An outfeed belt, 470 mm wide, slides over a flat support that you design. Datum: the idler roller's axis lengthwise, and the conveyor's middle across. The driven roller is 1,855 mm away. Both have 60 mm bodies and 88 mm end flanges, whose inner faces are 246 mm from the middle. Slots let the idler shift 25 mm outward and 50 mm toward the driven roller. The top of the support is level with the rollers' tops.

Belt guides stand on the support, with outer faces 252 mm from the middle; they leave 5 mm beside the belt. Steel angles stiffen both edges from below, reaching to 225 mm from the middle. Cross bearers sit underneath at 205 and 1,655 mm. Upright plates that guard the rollers' nips are welded on below at 95 and 1,780 mm. The side cheeks are 555 mm apart.

The belt may carry 15 kg of waiting targets all day. The sag across the width should stay under 3 mm. Twelve a year.

The guides fix the width at 504 mm. Lengthwise I go from 87 to 1,785 mm from the datum, which covers both nip plates and leaves about 53 mm to the idler's flanges and 36 mm to the driven roller's, at the sheet's level. The belt bridges the rest by its own tension.

The idler's shift sets the front edge. Fully inward, 50 mm nearer, its flanges reach 84 mm from the datum at the sheet's level and clear the edge by 3 mm. With the edge at 75 mm they would run 9 mm into the front corners.

Between the angles 450 mm is free. With 15 kg spread over the 1,450 mm between bearers, plus its own weight, a 2 mm sheet sags about 1.4 mm. A 1 mm sheet would sag nearly 9 mm.

It is DC01 sheet, laser-cut to 504 x 1,698 mm with 3 mm corner radii. There are no holes, so nothing catches the belt; the supports are welded on from below. It weighs 13.4 kg. The white paint under the belt will wear, which is acceptable indoors.

The part in build123d (millimetres):

```python
"""Slider bed.

The origin is the middle of the sheet's underside, 936 mm from the idler's axis; y runs toward the driven roller.
SLIDER_Y counts from the conveyor frame's front end, 45 mm before the idler's axis.
"""

from math import radians, tan
from build123d import *

UP = (0, 0, 1)
BACK = (0, 1, 0)
RIGHT = (1, 0, 0)
SHEET = 2  # the sheet's thickness
SLIDER_W, SLIDER_Y = 504, (132, 1830)  # the front edge clears the idler's flanges at the inner end of its slots


def at(x, y, z, axis=UP, across=None):
    """A place whose z points along axis and whose x along across."""
    return Location(Plane((x, y, z), across or (BACK if abs(axis[0]) == 1 else UP if axis[0] else RIGHT), axis))


def drill(holes):
    """Each hole to its depth, with the core hole under a thread, the drill's point and the countersink."""
    tools = []
    for h in holes:
        r, core, deep = h.d / 2, round(h.d - h.pitch, 1) / 2 if h.pitch else h.d / 2, max(h.drilled, h.depth)
        mouth = [(h.sink / 2, -0.01), (h.sink / 2, 0), (r, h.sink / 2 - r)] if h.sink else [(r, -1)]
        below = [(core, h.depth), (core, deep)] if deep > h.depth else []
        half = [(0, mouth[0][1]), *mouth, (r, h.depth), *below, (0, deep + core * tan(radians(31)) * h.blind)]
        tools.append(at(*h.at, h.along) * Solid.revolve(Face(Wire.make_polygon([(x, 0, z) for x, z in half])), 360, Axis.Z))
    if tools:
        add(tools, mode=Mode.SUBTRACT)


def cut_outs(circles):
    for d in {d for _, _, d in circles}:
        with Locations(*[(x, y) for x, y, size in circles if size == d]):
            Circle(d / 2, mode=Mode.SUBTRACT)


width = SLIDER_W
height = SLIDER_Y[1] - SLIDER_Y[0]
thickness = SHEET
cut = ()
holes = ()
radius = 3

with BuildPart() as blank:
    with BuildSketch():
        RectangleRounded(width, height, radius) if radius else Rectangle(width, height)
        cut_outs(cut)
    extrude(amount=thickness)
    drill(holes)

result = blank.part
```
